The climber's 235 mm impeller needs a hub that joins it to its motor and makes it run true at 7,800 rpm.

Measure from the top face of the impeller's disc, toward the motor. The disc is 0.6 mm thick, with a reamed 12 mm centre, four M3 clearance holes on radius 15 and four 5 mm cooling holes on radius 23.5, which must stay open. Under it lies a 1.5 mm doubler with a 13 mm centre hole.

The motor has a knurled seat 14 mm across, then a ground shank of 4.98 x 8 mm, then M5 thread up to 16 mm from the seat. You set the seat's height. A fixed cup with a 40 mm bore begins 4.5 mm above the disc.

The hub passes 0.41 N m at peak, and about 1.1 N m across the shaft when somebody tilts the running robot. We need five a year.

Running true decides the process. The hub is turned from 6061-T6, with the 5 mm bore, the disc's seat and the 11.98 mm spigot cut in one chucking. The spigot is 0.6 mm long, as thick as the disc.

Flange and boss are 4 mm each, so the bore uses the whole ground shank. With the spigot that makes 8.6 mm, which leaves 7.4 mm of stud for an M5 lock nut 6.2 mm high. The nut presses the 14 mm boss onto the motor's knurl, which carries the torque.

The flange is 38 mm across. It stays 2 mm inside the cooling holes and ends 0.5 mm short of the cup. Its four M3 threads on radius 15 use the full 4 mm. Under the 1.1 N m tilt, two screws share 1.1 / 0.0212 = 52 N, which is light for M3.

The model, in CadQuery:

```python
"""Impeller hub. Centred by its reamed bore on the motor's ground shank; the lock nut presses it onto the bell's knurl, which drives it."""

import cadquery as cq

LEAD_IN = 0.3
DISC_T = 0.6
STUD_D = 5
HUB_BOSS_D, HUB_BOSS_L, HUB_FLANGE_D, HUB_FLANGE_T, HUB_SPIGOT_D = 14, 4, 38, 4, 12
HUB_SCREWS, HUB_SCREW_R, HUB_BORE, HUB_SPIGOT = 4, 15, STUD_D, HUB_SPIGOT_D - 0.02

hub = (
    cq.Workplane("XY")
    .circle(HUB_FLANGE_D / 2)
    .extrude(HUB_FLANGE_T)
    .faces("<Z")
    .edges()
    .chamfer(LEAD_IN)
    .faces(">Z")
    .workplane()
    .circle(HUB_BOSS_D / 2)
    .extrude(HUB_BOSS_L)
    .faces("<Z")
    .workplane()
    .circle(HUB_SPIGOT / 2)
    .extrude(DISC_T)
    .faces(">Z")
    .workplane()
    .hole(HUB_BORE)
    .faces(">Z")
    .edges()
    .chamfer(LEAD_IN)
    .faces(">Z")
    .workplane()
    .polarArray(HUB_SCREW_R, 45, 360, HUB_SCREWS)
    .hole(3)  # M3
)

result = hub
```
